Eight screw heads round a robot's tool flange need a cover that looks finished, stays on while the tool turns in any position, and comes off undamaged for service. The flange's rim is 82 mm across and stands 4 mm out of the 88 mm round tool head, with the heads sunk just below its front; from the rim a boss of 63 mm rises to 12 mm above the head, and its last 6 mm must stay free for the tool. Expect splashes and knocks from hands, no working load, and 400 pieces a year.

Everything but one notch is round, so the ring is turned from 6061 tube.

It is 88 mm across to match the head, and 6 mm high, which uses all the height the tool leaves. Its bore over the rim is 82.1 mm, and the front web is 1.9 mm thick, 0.1 mm clear of the rim, so the ring rests on the head and shows no gap there. The hole for the boss is 63.2 mm. A 5 mm radius rounds the outer edge and still leaves about 1.3 mm of metal over the inner corner.

Screws would show, and glue would spoil service. An O-ring of 1 mm cord holds the ring instead. Its groove is 83.5 mm across, which leaves 0.75 mm beside the rim and squeezes the cord by a quarter. A notch 1 mm high and 2 mm deep at the foot lets a blade lever the ring off.

The part in CadQuery (millimetres):

```python
"""Flange ring. z runs forward from the robot's wrist axis, so the ring's foot, on the front of the tool head, lies at z = 263.5."""

import cadquery as cq

HAND = 275.5  # wrist axis to the face of the tool flange
EDGE = 0.3
PILOT_FIT = 0.1

WRIST_TUBE = 88
TOOL_FLANGE = dict(d=63, high=6)  # ISO 9409-1-50-6-M6
HEAD_FRONT, HEAD_ROUND = HAND - 12, 5
FLANGE_RIM, FLANGE_GAP = (82, 8), 0.1  # half of the rim lies in the head; the round-edged ring covers the other half and the screws
FLANGE_GLAND = (1.7, 3, 0.75)
PRY_NOTCH = (6, 2, 1)

FLANGE_RIM_TOP = HEAD_FRONT + FLANGE_RIM[1] / 2


def flange_ring():
    r, seat, bore, top = WRIST_TUBE / 2, (FLANGE_RIM[0] + PILOT_FIT) / 2, TOOL_FLANGE["d"] / 2 + PILOT_FIT, HAND - TOOL_FLANGE["high"]
    under = FLANGE_RIM_TOP + FLANGE_GAP
    return (
        cq.Workplane("XZ")
        .moveTo(seat + EDGE, HEAD_FRONT)
        .lineTo(r - EDGE, HEAD_FRONT)
        .lineTo(r, HEAD_FRONT + EDGE)
        .lineTo(r, top - HEAD_ROUND)
        .tangentArcPoint((-HEAD_ROUND, HEAD_ROUND))
        .lineTo(bore + EDGE, top)
        .lineTo(bore, top - EDGE)
        .lineTo(bore, under + EDGE)
        .lineTo(bore + EDGE, under)
        .lineTo(seat, under)
        .lineTo(seat, HEAD_FRONT + EDGE)
        .close()
        .revolve(360, (0, 0), (0, 1))
    )


def flange_gland():
    start, end, deep = FLANGE_GLAND
    return (
        cq.Workplane("XY", origin=(0, 0, HEAD_FRONT + start))
        .circle(FLANGE_RIM[0] / 2 + deep)
        .circle(FLANGE_RIM[0] / 2)
        .extrude(end - start)
    )


def pry_notch():
    """At the ring's foot, toward +y."""
    d, deep, high = PRY_NOTCH
    return (
        cq.Workplane("XY", origin=(0, (WRIST_TUBE + d) / 2 - deep, HEAD_FRONT))
        .circle(d / 2)
        .extrude(high)
    )


result = flange_ring().cut(flange_gland()).cut(pry_notch())
```
